The lid closes a pool cleaner's filter bay, shows the owner the dirt and turns the pump's outlet jet slightly rearward. From the pump's axis and the top of the bay's coaming: the coaming is 252 x 308 mm outside and reaches 84 mm rearward; two 4 mm hinge pins lie 99 mm rearward and 4 mm up, 62 to 86 mm to each side, with body lugs 13.4 mm wide at their middles; the outlet tube's flange is 78.2 mm across and ends 7 mm up; a soft seal round the filter, about 210 x 150 mm and centred 126 mm forward, has its lip tip 7.8 mm up; a latch, pulled with 15 N, hangs from two screws 242.5 mm forward and 34 mm to each side, which bite in the 6.5 mm bosses of a 90 x 24 mm plate; the plate lies in the lid's top, and its bosses pass through the lid. It opens 100 degrees in a body recess 285 mm wide, lives in sun and chlorinated water, and 20,000 are needed yearly.

Seeing the dirt calls for a clear plastic, and knocks on the lid call for a tough one: tinted PC, injection moulded with a 3 mm wall. The grade must be UV-stabilised, because plain PC yellows and turns brittle in the sun.

A rib round the underside rests on the coaming and sets the lid's height. A second rib ends 6.4 mm above the coaming, so it bends the seal's lip down by about 1 mm.

The nozzle is part of the moulding. It rises 18 mm above the crown and its mouth is set back from the pump's axis, which turns the jet. A collar inside surrounds the tube's flange with about 0.6 mm to spare.

Each hinge has three ribs. The outer two stand either side of the body's lugs and take the pin in 4.3 mm holes; the shorter middle one stiffens the root. Four 4 mm holes let trapped air out. A ribbed dish near the latch takes the thumb.

CAD program (CadQuery, mm):

```python
"""Lid. y runs rearward and z up; the pump's axis stands at x = 0, y = 83, and the top of the bay's coaming lies at z = 243."""

import math
import cadquery as cq

DRAFT = 1
FINE = 0.6  # draft of deep faces and of seats
CORNER_R = 1.5
ROOT_R = 0.7
SMALL_BOSS = 6.5
SIDES = (1, -1)  # left, right
COAMING_Z = 243
BAY_X, BAY_FRONT, BAY_REAR, BAY_R = 123.5, -138.5, 165, 20
LID_EDGE = [(0, 195), (59, 193), (100, 189), (120, 181), (132, 165), (138, 139), (141, 85), (141, 0), (140, -72), (137, -118), (133, -148), (128, -172), (112, -198), (85, -212), (45, -218), (0, -219)]
LID_SHOULDER = [(0, 191), (58, 189), (96, 185), (112, 177), (122, 161), (127, 137), (129, 85), (129, 0), (128, -72), (127, -118), (125, -148), (121, -170), (106, -194), (82, -206), (44, -212), (0, -213)]
LID_INSET = [(0, 179), (52, 178), (80, 174), (92, 166), (98, 152), (101, 132), (103, 85), (103, 0), (102, -72), (101, -118), (100, -146), (98, -164), (88, -184), (70, -194), (38, -200), (0, -201)]
LID_Z, LID_TOP, LID_FRONT, LID_WALL, CROWN_R = 238, 262, -167, 3, 2000
PUMP_Y, NOZZLE_R, NOZZLE_TOP = 83, 42, 280
NOZZLE_MOUTH = [(0, 121), (14, 119), (26, 112), (33, 102), (33, 92), (28, 84), (18, 78), (9, 77), (0, 77)]
THUMB_Y = -137.5
VENTS = [(0, 181), (0, -114), (113, -128), (-113, -128)]
HINGE_X = 74
HINGE_RIB_STEP = 9.5
HINGE_Y = 182
HINGE_Z = 247
HINGE_NOTCH_Y = 178
BADGE_W, BADGE_L, BADGE_Y, BADGE_Z, BADGE_SCREW_X = 90, 24, -159.5, 258.5, 34
SEAL_X = 109.5
SEAL_FRONT = -122.5
SEAL_REAR = 36
SEAL_R = 9.5
LID_RIB_IN = 4.4
LID_RIB_TIP = 249.4
TUBE_TOP = 250


def lean(height, draft=DRAFT):
    return abs(height) * math.tan(math.radians(draft))


def mirrored(points):
    """A half outline and its mirror image, as one."""
    return list(points) + [(-u, v) for u, v in points[::-1] if abs(u) > 1e-6]


def grown(points, by):
    """A polygon with every side moved outward."""
    turn = math.copysign(1, sum(a[0] * b[1] - b[0] * a[1] for a, b in zip(points, points[1:] + points[:1])))
    out = []
    for a, b, c in zip(points[-1:] + points[:-1], points, points[1:] + points[:1]):
        m, n = (cq.Vector(q[1] - p[1], p[0] - q[0]).normalized().multiply(turn) for p, q in ((a, b), (b, c)))
        out.append((cq.Vector(b) + (m + n).multiply(by / (1 + m.dot(n)))).toTuple()[:2])
    return out


def outline(points, level, r=0):
    """A flat closed wire at a level; r rounds all its corners."""
    wire = cq.Wire.makePolygon([cq.Vector(x, y, level) for x, y in points], close=True)
    return wire.fillet2D(r, wire.Vertices()) if r else wire


def lofted(wires, ruled=True):
    return cq.Workplane(obj=cq.Solid.makeLoft(wires, ruled))


def prism(points, root, tip, draft=DRAFT, r=0):
    """An outline drawn out along z from root to tip, narrowing by the draft."""
    less = lean(tip - root, draft)
    return lofted([outline(points, root, r), outline(grown(points, -less), tip, r and max(r - less, 0.1))])


def rib(x, y, z, draft=DRAFT, r=0):
    """A drafted block between two values of each coordinate; those along z are root and tip."""
    return prism([(x[0], y[0]), (x[1], y[0]), (x[1], y[1]), (x[0], y[1])], z[0], z[1], draft, r)


def corners(body, x=None, y=None, z=None, longer=0):
    """The edges, with their middles inside the spans given, at which two faces meet in a sharp inside corner."""
    solid = body.findSolid()

    def inside(edge):
        if edge.Length() <= longer:
            return False
        middle = edge.positionAt(0.5)
        if not all(not ends or ends[0] <= at <= ends[1] for ends, at in zip((x, y, z), middle.toTuple())):
            return False
        faces = edge.ancestors(solid, "Face").Faces()
        if len(faces) != 2:
            return False
        m, n = (face.normalAt(middle) for face in faces)
        if m.cross(n).Length <= 0.5:
            return False
        # in an inside corner, a step away from one face leads towards the other
        step = cq.Vertex.makeVertex(*(middle + m.multiply(0.05)).toTuple())
        return step.distance(faces[1]) < 0.045

    return body.edges().filter(inside)


def span(middle, half):
    return middle - half, middle + half


def ring(half, z, like):
    """The smooth closed curve through a half outline and its mirror image, parametrised like the outline given."""
    steps = [math.dist(a, b) for a, b in zip(like, like[1:])]
    marks = [sum(steps[:k]) for k in range(len(like))]
    ends = math.dist(*half[:2]) / steps[0], math.dist(*half[-2:]) / steps[-1]
    return cq.Wire.assembleEdges([
        cq.Edge.makeSpline(
            [cq.Vector(side * x, y, z) for x, y in half],
            tangents=[cq.Vector(side * ends[0], 0, 0), cq.Vector(-side * ends[1], 0, 0)],
            parameters=marks,
            scale=False,
        )
        for side in SIDES
    ])


def normals(half):
    ends = [(-half[1][0], half[1][1]), *half, (-half[-2][0], half[-2][1])]
    ways = [
        (cq.Vector(b) - cq.Vector(a)).multiply(math.dist(a, b) ** -2) + (cq.Vector(c) - cq.Vector(b)).multiply(math.dist(b, c) ** -2)
        for a, b, c in zip(ends, ends[1:], ends[2:])
    ]
    return [cq.Vector(-way.y, way.x, 0).normalized() for way in ways]


def spread(half, by):
    """A half outline moved outward."""
    return [(x + n.x * by, y + n.y * by) for (x, y), n in zip(half, normals(half))]


def sculpt(levels, creases=(), wall=0):
    """A solid lofted through (z, half outline) levels, creased at the levels named by their index; wall gives the room inside."""
    rings = []
    for k, (z, half) in enumerate(levels):
        (z0, below), (z1, above) = levels[max(k - 1, 0)], levels[min(k + 1, len(levels) - 1)]
        depths = [wall * math.hypot(1, (cq.Vector(a) - cq.Vector(b)).dot(n) / (z1 - z0)) for a, b, n in zip(above, below, normals(half))]
        rings.append(ring([(x - n.x * d, y - n.y * d) for (x, y), n, d in zip(half, normals(half), depths)], z, levels[0][1]))
    stops = [0, *creases, len(levels) - 1]
    parts = [lofted(rings[a:b + 1], ruled=b - a == 1) for a, b in zip(stops, stops[1:])]
    form = parts[0]
    for part in parts[1:]:
        form = form.union(part, clean=False)
    return form


def lid_form(wall=0):
    """The lid's outer form, or the room under a wall of it: a sloping shoulder, and a crown that rolls down at the front."""
    shoulder = sculpt([(LID_Z - wall, spread(LID_EDGE, 0.1)), (LID_Z + 2.5, LID_EDGE), (LID_Z + 12, LID_SHOULDER), (LID_TOP + 2, LID_INSET)], (1,), wall)
    top, front = LID_TOP - wall, LID_FRONT + wall
    axis_z = LID_TOP - CROWN_R
    crown = (
        cq.Workplane("YZ")
        .moveTo(205, top - 3.4)
        .threePointArc((20, top), (front + 13, top - 3.2))
        .radiusArc((front, top - 16 + wall), -(14 - wall / 2))
        .lineTo(front - 0.4, 222)
        .lineTo(205, 222)
        .close()
        .revolve(10, (0, axis_z, 0), (1, axis_z, 0))
        .rotate((0, 0, axis_z), (0, 1, axis_z), -5)
    )

    def oval(r):
        return [(r * math.sin(math.radians(22.5 * k)), PUMP_Y + (r - 2) * math.cos(math.radians(22.5 * k))) for k in range(9)]

    return (
        shoulder.intersect(crown)
        # the bulge that carries the latch
        .union(rib(span(0, BADGE_W / 2 + 2 - wall), span(BADGE_Y + 0.5, BADGE_L / 2 + 1 - wall), (LID_Z - wall, BADGE_Z - wall), r=9 - wall))
        # blends it into the front edge
        .union(prism(mirrored([(BADGE_W / 2 - 5, BADGE_Y - 12.3 + wall), (BADGE_W / 2 + 12, LID_FRONT + 0.3 + wall), (BADGE_W / 2 + 12, BADGE_Y)]), LID_Z - wall, LID_Z + 9 - wall))
        # the nozzle, with a blend round its foot
        .union(sculpt([(LID_TOP - 4 - wall / 2, oval(NOZZLE_R + 5)), (LID_TOP + 2, oval(NOZZLE_R - 1)), (NOZZLE_TOP + wall / 20, NOZZLE_MOUTH)], (1,), wall * 0.85))
    )


def seal_line(by, z):
    """The line of the canister's seal, grown outward; its front and rear are slightly bowed."""
    x, front, rear = SEAL_X + by, SEAL_FRONT - by, SEAL_REAR + by
    line = (
        cq.Workplane(origin=(0, 0, z))
        .moveTo(-x, front + 2)
        .threePointArc((0, front), (x, front + 2))
        .lineTo(x, rear - 2)
        .threePointArc((0, rear), (-x, rear - 2))
        .close()
        .val()
    )
    return line.fillet2D(SEAL_R + by, line.Vertices())


def seal_band(half, root, tip, by=0):
    """A drafted band along the seal's line, half wide to each side at its root; by moves it outward."""
    outer, inner = (
        lofted([seal_line(by + way * half, root), seal_line(by + way * (half - lean(tip - root)), tip)])
        for way in (1, -1)
    )
    return outer.cut(inner)


under = LID_TOP - 1
ribs = (
    # rests on the bay's coaming
    rib(span(0, BAY_X + 2.4), (BAY_FRONT - 2.4, BAY_REAR + 2.4), (under, COAMING_Z), r=BAY_R + 2.4)
    .cut(rib(span(0, BAY_X + 0.6), (BAY_FRONT - 0.6, BAY_REAR + 0.6), (COAMING_Z - 1, under + 1), r=BAY_R + 0.6))
    .union(seal_band(1.05, under, LID_RIB_TIP, -LID_RIB_IN))  # presses on the lip of the canister's seal
)
for side in SIDES:
    for step in (-1, 0, 1):  # three ribs carry each hinge
        ribs = ribs.union(rib(span(side * HINGE_X + step * HINGE_RIB_STEP, 1.5), (122, HINGE_Y + 7 if step else 155), (under, HINGE_Z + 5.5)))
    ribs = ribs.union(rib(span(side * HINGE_X, HINGE_RIB_STEP + 1), (152.5, 155.5), (under, HINGE_Z + 5.5)))
    for step in (-1, 1):
        ribs = ribs.union(rib(span(side * HINGE_X + step * HINGE_RIB_STEP, 1.35), span(HINGE_Y, 13), (HINGE_Z + 5.6, HINGE_Z - 6), draft=FINE))
ribs = ribs.union(rib(span(0, BADGE_SCREW_X + 8), (BADGE_Y - 8.5, BADGE_Y + 9), (under, BADGE_Z - LID_WALL - 0.5), r=5))  # seat of the latch

room = lid_form(LID_WALL).cut(ribs)

lid = lid_form()
lid = corners(lid, y=(0, BAY_REAR), z=span(LID_TOP, 1.5)).fillet(LID_WALL)  # the nozzle's foot
lid = lid.cut(room)
collar = (  # collar round the outlet tube
    cq.Workplane("XZ", origin=(0, PUMP_Y, 0))
    .polyline([(NOZZLE_R - 2.3, TUBE_TOP - 3), (NOZZLE_R - 0.3, TUBE_TOP - 3), (NOZZLE_R + 0.9, LID_TOP - 2), (NOZZLE_R - 2.6, LID_TOP + 0.6)])
    .close()
    .revolve(360, (0, 0, 0), (0, 1, 0))
)
lid = lid.union(collar)
lid = corners(lid, span(0, SEAL_X), (SEAL_FRONT, BAY_REAR - 5), (LID_Z, LID_TOP - LID_WALL), 25).fillet(ROOT_R)  # the roots of the collar and of the ribs
lid = corners(lid, span(0, HINGE_X / 2), (HINGE_NOTCH_Y, 200)).fillet(CORNER_R)
lid = lid.cut(rib(span(0, BADGE_W / 2 + 0.5), span(BADGE_Y, BADGE_L / 2 + 0.4), (LID_TOP + 2, BADGE_Z), r=8.4))  # seat of the latch plate
lid = lid.cut(rib(span(0, 18), span(THUMB_Y, 8.5), (LID_TOP, BADGE_Z - 0.2), draft=10, r=8.4))  # a dish with ribs for the thumb
for step, half in ((5, 8), (0, 12.5), (-5, 8)):
    lid = lid.union(rib(span(0, half), span(THUMB_Y + step, 1.2), (BADGE_Z - 0.5, LID_TOP - 1.8), r=1.1))
for side in SIDES:  # notches round the body's hinge lugs
    lid = lid.cut(rib(span(side * HINGE_X, 7.4), (HINGE_NOTCH_Y, 200), (LID_TOP + 1, LID_Z - 1)))
lid = lid.cut(cq.Workplane("YZ", origin=(-150, HINGE_Y, HINGE_Z)).circle(4.3 / 2).extrude(300))
lid = lid.cut(cq.Workplane(origin=(0, 0, LID_Z + 10)).pushPoints(VENTS).circle(4 / 2).extrude(LID_TOP + 2 - (LID_Z + 10)))
screw_r = (SMALL_BOSS + 0.4) / 2
for side in SIDES:
    lid = lid.cut(cq.Workplane(obj=cq.Solid.makeCone(screw_r, screw_r - lean(6), 6, cq.Vector(side * BADGE_SCREW_X, BADGE_Y, BADGE_Z + 1), cq.Vector(0, 0, -1))))

result = lid
```
